Twelve of these cross walls are needed a year, two in each flooded underwater vehicle, to carry the lifting fin and the ends of two battery housings. From centreline and seam: 12 mm rails stand at y = ±220, each with a mortise 30.5 × 12.5 mm at z = −48 and M6 screws at z = 64, −95 and −190. The 12 mm fin meets the wall at y = 0 with a 30 mm tenon at z = 2 and M6 screws at z = 38 and −42, and pulls up with 5.4 kN. The housings' axes are at y = ±93, z = −165, with four M6 threads each on a 160 mm circle, 30° above and below horizontal. They come in from below, with fittings 31 mm across standing out of their middles. The skin's inside lies at z = −287 amidships and −222 at the rails. Four M8 foam rods pass at y = ±60 and ±170, z = 62. The fin's head passes over the fore wall at z = 90, and the antenna's 6 mm lead crosses the aft wall at y = 0, z = 74. A weight release needs M6 threads at y = 0, z = −130 and −150, and its guide M5 threads at y = ±68, z = −240.

The wall passes 5.4 kN from the fin to two rails, 2.7 kN a side. I cut it by laser from 12 mm 5052 plate and anodise it; the edge threads for M6 need that thickness. Tenons 11 mm long carry the load into the rails at 2,700/(11 × 12) = 20 MPa.

Slots 34 mm wide, open at the bottom, let each housing slide up with its 31 mm fittings in place. Two windows save weight. They leave a band 42 mm high above and 70 mm above each slot. If the lower band took all the shear over the window's 171 mm, it would see 2,700 × 85 ÷ (12 × 70²/6) = 23 MPa, far below yield.

The lower edge stays 2 mm off the skin, so the skin carries nothing. The release and guide threads are in both walls, so that one drawing serves fore and aft.

The part in FreeCAD (millimetres):

```python
"""Bulkhead, drawn lying flat on its fore face: x here is the brief's y, and y is its z."""

import FreeCAD as App
import Part
from FreeCAD import Vector

SEAM_Z = 302
PORT, STARBOARD = SIDES = (-1, 1)
DECK, BELLY = 1, -1
WALL = 6
LINES = [  # x, half beam, deck height, belly depth, belly fullness (0 a vee, 1 as square as the deck)
    (0, 262, 8, 8, 1), (4, 310, 18, 18, 1), (25, 365, 30, 31, 0.95), (90, 430, 50, 61, 0.7), (220, 477, 72, 121, 0.35), (420, 513, 86, 205, 0.1),
    (660, 535, 96, 278, 0), (940, 546, 107, 304, 0), (1240, 546, 104, 302, 0), (1530, 542, 87, 274, 0.1), (1780, 510, 66, 207, 0.25),
    (1980, 446, 44, 122, 0.5), (2110, 393, 30, 59, 0.8), (2170, 360, 28, 33, 1), (2196, 330, 20, 20, 1), (2200, 300, 9, 9, 1)]
PLATE = 12
FIT = 0.5
TENON, TENON_LONG = 30, 11
RAIL_IN = 220
BULKHEAD_X, BULKHEAD_TOP = (852, 1292), 86  # inner faces
BULKHEAD_SCREW_Z, BULKHEAD_TENON_Z, BULKHEAD_WINDOW = (64, -95, -190), -48, (24, 195, -78, 44)
RELEASE_SCREW_Z = (-150, -130)
GUIDE_SCREW = (68, -240)
FIN_TENON_Z = 2
FIN_SCREW_Z = (-42, 38)
CENTRE_RODS = ((60, 62), (170, 62))
BATTERY_SLOT = 34
CAP_MOUNT_PCD = 160
BATTERY_Y, BATTERY_Z = 93, -165
PITCH = {3: 0.5, 4: 0.7, 5: 0.8, 6: 1, 8: 1.25, 12: 1.5, 16: 1.5, 20: 1.5}
CLEAR = {3: 3.4, 4: 4.5, 5: 5.5, 6: 6.6, 8: 9}
X = Vector(1, 0, 0)
Z = Vector(0, 0, 1)


def tapped(at, along, d, thread):
    """A tapped hole, drilled two and a half pitches past its thread."""
    r = tap_drill(d) / 2
    depth = thread + 2.5 * PITCH[d]
    mouth = Part.makeCylinder(d / 2, thread + 2, at - along * 2, along)
    drill = Part.makeCylinder(r, depth, at, along)
    point = Part.makeCone(r, 0, 0.6 * r, at + along * depth, along)
    return mouth.multiFuse([drill, point])


def plain(x, y, d):
    """A plain hole through the plate."""
    return Part.makeCylinder(d / 2, PLATE + 2, Vector(x, y, -1))


def tap_drill(d):
    return round(d - PITCH[d] + 0.01, 1)


def around(radius, count, start=0):
    return [App.Rotation(Z, start + 360 * k / count).multVec(Vector(radius, 0, 0)) for k in range(count)]


def opening(x, y, length, width, radius=0):
    """An opening through the plate, centred on x and y, with round corners if it has a radius."""
    box = Part.makeBox(length, width, PLATE + 2, Vector(x - length / 2, y - width / 2, -1))
    if radius:
        box = box.makeFillet(radius, [e for e in box.Edges if e.BoundBox.ZLength > 1])
    return box


SPANS = len(LINES) - 1
FAIRED = [[2 * a - b for a, b in zip(*LINES[:2])], *LINES, [2 * b - a for a, b in zip(*LINES[-2:])]]


def station(u):
    """The lines, faired by a cubic B-spline; u counts rows from the bow."""
    i = min(max(int(u), 0), SPANS - 1)
    t = u - i
    weights = ((1 - t) ** 3, 3 * t ** 3 - 6 * t * t + 4, -3 * t ** 3 + 3 * t * t + 3 * t + 1, t ** 3)
    return [sum(w * row[k] for w, row in zip(weights, FAIRED[i:])) / 6 for k in range(5)]


def outside(half, u, t):
    """A point of the starboard skin; t runs from the seam (0) to the centreline (1)."""
    x, beam, deck, belly, full = station(u)
    full = 1 if half == DECK else full
    lean, rise, spread = 0.02 - 0.008 * full, 0.45 + 0.47 * full, 0.15 + 0.77 * full
    w = ((1 - t) ** 3, 3 * t * (1 - t) ** 2, 3 * t * t * (1 - t), t ** 3)
    return Vector(x, beam * (w[0] + w[1] * (1 - lean) + w[2] * spread), (deck if half == DECK else -belly) * (w[1] * rise + w[2] + w[3]))


def normal(half, u, t, e=0.001):
    n = (outside(half, u + e, t) - outside(half, u - e, t)).cross(outside(half, u, t + e) - outside(half, u, t - e))
    n.normalize()
    return n * -half


def root(rising, low, high):
    for _ in range(22):
        middle = (low + high) / 2
        low, high = (low, middle) if rising(middle) > 0 else (middle, high)
    return low


def spot(half, x, inset, z=None, t=None):
    """The point at x and one of z or t that lies inset inside the skin."""
    n = Vector()
    for _ in range(4):
        u = root(lambda v: station(v)[0] - x - n.x * inset, 0, SPANS)
        if z is not None:
            t = root(lambda v: half * (outside(half, u, v).z - z - n.z * inset), 0, 1)
        n = normal(half, u, t)
    return outside(half, u, t) - n * inset


def girth(x, inset):
    """The hull's section at x, inset inside the skin, drawn in y and z."""
    seam = (spot(DECK, x, inset, z=0).y, 0)
    deck, belly = ([seam, *((p.y * (p.y > 1), p.z) for p in (spot(half, x, inset, t=k / 14) for k in range(1, 15)))] for half in (DECK, BELLY))
    edges = []
    for side, points in ((STARBOARD, deck), (PORT, deck[::-1]), (PORT, belly), (STARBOARD, belly[::-1])):
        curve = Part.BSplineCurve()
        curve.interpolate([Vector(side * y, z, 0) for y, z in points])
        edges.append(curve.toShape())
    return Part.Face(Part.Wire(edges))


CAP_MOUNTS = around(CAP_MOUNT_PCD / 2, 2, 30) + around(CAP_MOUNT_PCD / 2, 2, -30)


def cap_screws(x, z):
    return [(x + p.x, z + p.y) for p in CAP_MOUNTS]


def open_slot(x, y, width):
    """Round about this point, and open downward."""
    return plain(x, y, width).fuse(opening(x, y - SEAM_Z / 2, width, SEAM_Z))


def bulkhead_bores():
    clear = [*((0, z) for z in FIN_SCREW_Z), *(at for side in SIDES for at in cap_screws(side * BATTERY_Y, BATTERY_Z))]
    return [*(plain(side * y, z, CLEAR[8]) for side in SIDES for y, z in CENTRE_RODS), *(plain(y, z, CLEAR[6]) for y, z in clear),
            *(tapped(Vector(side * RAIL_IN, z, PLATE / 2), X * -side, 6, 15) for side in SIDES for z in BULKHEAD_SCREW_Z),
            *(tapped(Vector(0, z, 0), Z, 6, PLATE + 2) for z in RELEASE_SCREW_Z),
            *(tapped(Vector(side * GUIDE_SCREW[0], GUIDE_SCREW[1], 0), Z, 5, PLATE + 2) for side in SIDES)]


bulkhead = girth(BULKHEAD_X[0] - PLATE, WALL + 2).extrude(Z * PLATE)
bulkhead = bulkhead.common(Part.makeBox(2 * RAIL_IN, 2 * SEAM_Z, PLATE + 2, Vector(-RAIL_IN, BULKHEAD_TOP - 2 * SEAM_Z, -1)))
tenons = Part.makeBox(2 * (RAIL_IN + TENON_LONG), TENON, PLATE, Vector(-RAIL_IN - TENON_LONG, BULKHEAD_TENON_Z - TENON / 2, 0))
bulkhead = bulkhead.fuse(tenons).removeSplitter()

y0, y1, z0, z1 = BULKHEAD_WINDOW
for side in SIDES:
    bulkhead = bulkhead.cut(open_slot(side * BATTERY_Y, BATTERY_Z, BATTERY_SLOT))
    bulkhead = bulkhead.cut(opening(side * (y0 + y1) / 2, (z0 + z1) / 2, y1 - y0, z1 - z0, 16))
bulkhead = bulkhead.cut(opening(0, FIN_TENON_Z, PLATE + FIT, TENON + FIT))
bulkhead = bulkhead.cut(opening(0, BULKHEAD_TOP, 24, 48, 8))  # the antenna's lead
for cutter in bulkhead_bores():
    bulkhead = bulkhead.cut(cutter)

result = bulkhead
Part.show(result)
```
